Two people carry a small boat by a bar along each side, and each bar needs a support at either end, 240 supports a year. The bar is an oval aluminium tube, 20 mm wide and 28 mm high, with its axis 61 mm above a flat plastic flange; it ends 24 mm short of the middle of two 6.6 mm bolt holes, which lie 20 mm apart in line with the bar. The free flange is 46 mm wide there, and bolts come up from below, standing 11 mm above it. A hand close to one end puts about 200 N on a single support, upward or sideways. Sun, spray and knocks against jetties.

The sideways pull decides the foot, because both bolts lie on one line. The support tips about its edge, so I make the foot 40 mm wide, nearly all that the flange offers: 200 x 61 / 20 = 610 N, or 305 N a bolt. Each bolt gets an M6 insert in a 13 mm boss, 14 mm high, tied to the walls by 3 mm ribs.

The post is 81 mm high and tapers from 42 x 40 to 24 x 29 mm, upright on the bar's side. It is hollow with 3 mm walls and open below, so loose powder falls out. Just above the ribs the pull bends it with about 2 MPa.

A sleeve reaches out along the bar and holds it over 26 mm, with 0.15 mm of room all round for glue.

Hollow post, ribs and side socket would need a mould with slides. I sinter the piece from PA12 and dye it black.

CAD program (build123d, mm):

```python
"""Handle bracket. The bar leaves toward -x. The post is hollow, with a ribbed boss for each insert."""

from build123d import *

BRACKET_FOOT, BRACKET_TOP, BRACKET_H, BRACKET_WALL = (42, 40), (24, 29), 81, 3
SLEEVE, SLEEVE_END, SOCKET_END = (28, 38), 50, 24
BAR = (20, 28)
BAR_R = 9
BAR_Z = 61
HANDLE_BOLTS = (-10, 10)
LOW = (Align.CENTER, Align.CENTER, Align.MIN)
UP = (0, 0, 1)


def block(x0, x1, y0, y1, z0, z1, mode=Mode.ADD):
    with Locations((min(x0, x1), min(y0, y1), min(z0, z1))):
        Box(abs(x1 - x0), abs(y1 - y0), abs(z1 - z0), align=Align.MIN, mode=mode)


def post(at, along, d, length, mode=Mode.ADD):
    with Locations(Plane(at, z_dir=along)):
        Cylinder(d / 2, length, align=LOW, mode=mode)


def bore(at, along, d, depth, point=False, lead=0):
    """A hole from a point on the surface; it may end in a drill's point, and begin with a lead-in."""
    post(at, along, d, depth, Mode.SUBTRACT)
    if point:
        with Locations(Plane(at, z_dir=along).offset(depth)):
            Cone(d / 2, 0, 0.3 * d, align=LOW, mode=Mode.SUBTRACT)
    if lead:
        with Locations(Plane(at, z_dir=along)):
            Cone(d / 2 + lead, d / 2, lead, align=LOW, mode=Mode.SUBTRACT)


lean = (BRACKET_TOP[0] - BRACKET_FOOT[0]) / 2
with BuildPart() as bracket:
    with BuildSketch():
        RectangleRounded(*BRACKET_FOOT, 4)
    with BuildSketch(Plane.XY.offset(BRACKET_H)):
        with Locations((lean, 0)):
            RectangleRounded(*BRACKET_TOP, 4)
    loft()
    fillet(bracket.edges().group_by(Axis.Z)[-1], 3)
    with BuildSketch(Plane.YZ.offset(-SLEEVE_END)):
        with Locations((0, BAR_Z)):
            RectangleRounded(*SLEEVE, 7)
    extrude(amount=SLEEVE_END - 12)
    with BuildSketch(Plane.YZ.offset(-SLEEVE_END)):
        with Locations((0, BAR_Z)):
            RectangleRounded(BAR[0] + 0.3, BAR[1] + 0.3, BAR_R + 0.15)
    extrude(amount=SLEEVE_END - SOCKET_END, mode=Mode.SUBTRACT)
    chamfer(bracket.faces().sort_by(Axis.X)[0].edges(), 0.8)
    for z in (0, BRACKET_H - BRACKET_WALL):
        with BuildSketch(Plane.XY.offset(z)):
            with Locations((lean * z / BRACKET_H, 0)):
                RectangleRounded(*(foot + (top - foot) * z / BRACKET_H - 2 * BRACKET_WALL for foot, top in zip(BRACKET_FOOT, BRACKET_TOP)), 1.5)
    loft(mode=Mode.SUBTRACT)
    block(1 - BRACKET_FOOT[0] / 2, BRACKET_FOOT[0] / 2 - 4, -1.5, 1.5, 0, 14)
    for x in HANDLE_BOLTS:
        post((x, 0, 0), UP, 13, 14)
        block(x - 1.5, x + 1.5, 2 - BRACKET_FOOT[1] / 2, BRACKET_FOOT[1] / 2 - 2, 0, 14)
        bore((x, 0, 0), UP, 7, 14, lead=0.4)  # M6 insert

result = bracket.part
```
